A worm gearmotor raises a tug's drive unit by a crank, and needs a bracket that stands on a flat steel bridge. Take the motor's shaft axis as datum. The bridge's top is 45.5 mm below it, and the deck lid 41 mm above. The motor's face has a 26 mm pilot, 2 mm high, and four M6 threads, 60 mm apart along the bridge and 48 mm apart in height. Its gearbox is 64 mm high.

The shaft points through the bracket to the crank. A stud and its nut on the crank come within 13 mm of the motor's face, inside a radius of 24 mm. At the top of the lift the crank is pressed down with 1.2 kN, 40 mm from the motor's face. The motor turns slowly, a few lifts a day at most. 300 brackets a year.

The load hangs 40 mm in front of the motor's face, so the bracket bends out of its own plane. I use an upright plate of S235, 80 x 80 mm and 8 mm thick, laser-cut and welded to the bridge along its foot.

The lever to the plate's middle is 36 mm, which gives 43 N m. The weak section runs through the two lower screw holes, where 67 mm of width is left: about 61 MPa. That needs no gusset, which would get in the way of the crank.

The plate ends 34.5 mm above the shaft, enough to back the gearbox and still clear of the lid. Its top corners are rounded by 8 mm. A 26.3 mm hole centres the motor's pilot, and four 6.6 mm holes take its screws from the crank side, where their heads lie outside the nut's path.

The model, in FreeCAD:

```python
"""Lift motor plate."""

import FreeCAD as App
import Part
from FreeCAD import Vector

THICK = 8
CLEAR = {3: 3.4, 4: 4.5, 5: 5.5, 6: 6.6, 8: 9, 10: 11}  # ISO 273 medium
POST_TOP = 301
BRIDGE_Z = 242
BRIDGE_TOP = BRIDGE_Z + THICK
LIFT_ROLLER = (19, 11, 8)
LIFT_THROW, LIFT_STROKE = 16, 20
LIFT_Z = POST_TOP + LIFT_STROKE - LIFT_THROW - LIFT_ROLLER[0] / 2
LIFT_PLATE = (80, 80)
LIFT_HOLES = (60, 48)
LIFT_PILOT = 26

width, height = LIFT_PLATE
bottom = BRIDGE_TOP - LIFT_Z
plate = Part.makeBox(width, height, THICK, Vector(-width / 2, bottom, 0))
corners = [
    e for e in plate.Edges
    if e.BoundBox.ZLength > THICK / 2 and e.CenterOfMass.y > bottom + height / 2
]
plate = plate.makeFillet(8, corners)

holes = [Part.makeCylinder(LIFT_PILOT / 2 + 0.15, THICK + 2, Vector(0, 0, -1))]
for x in (-LIFT_HOLES[0] / 2, LIFT_HOLES[0] / 2):
    for y in (-LIFT_HOLES[1] / 2, LIFT_HOLES[1] / 2):
        holes.append(Part.makeCylinder(CLEAR[6] / 2, THICK + 2, Vector(x, y, -1)))
plate = plate.cut(holes)

result = plate
Part.show(result)
```
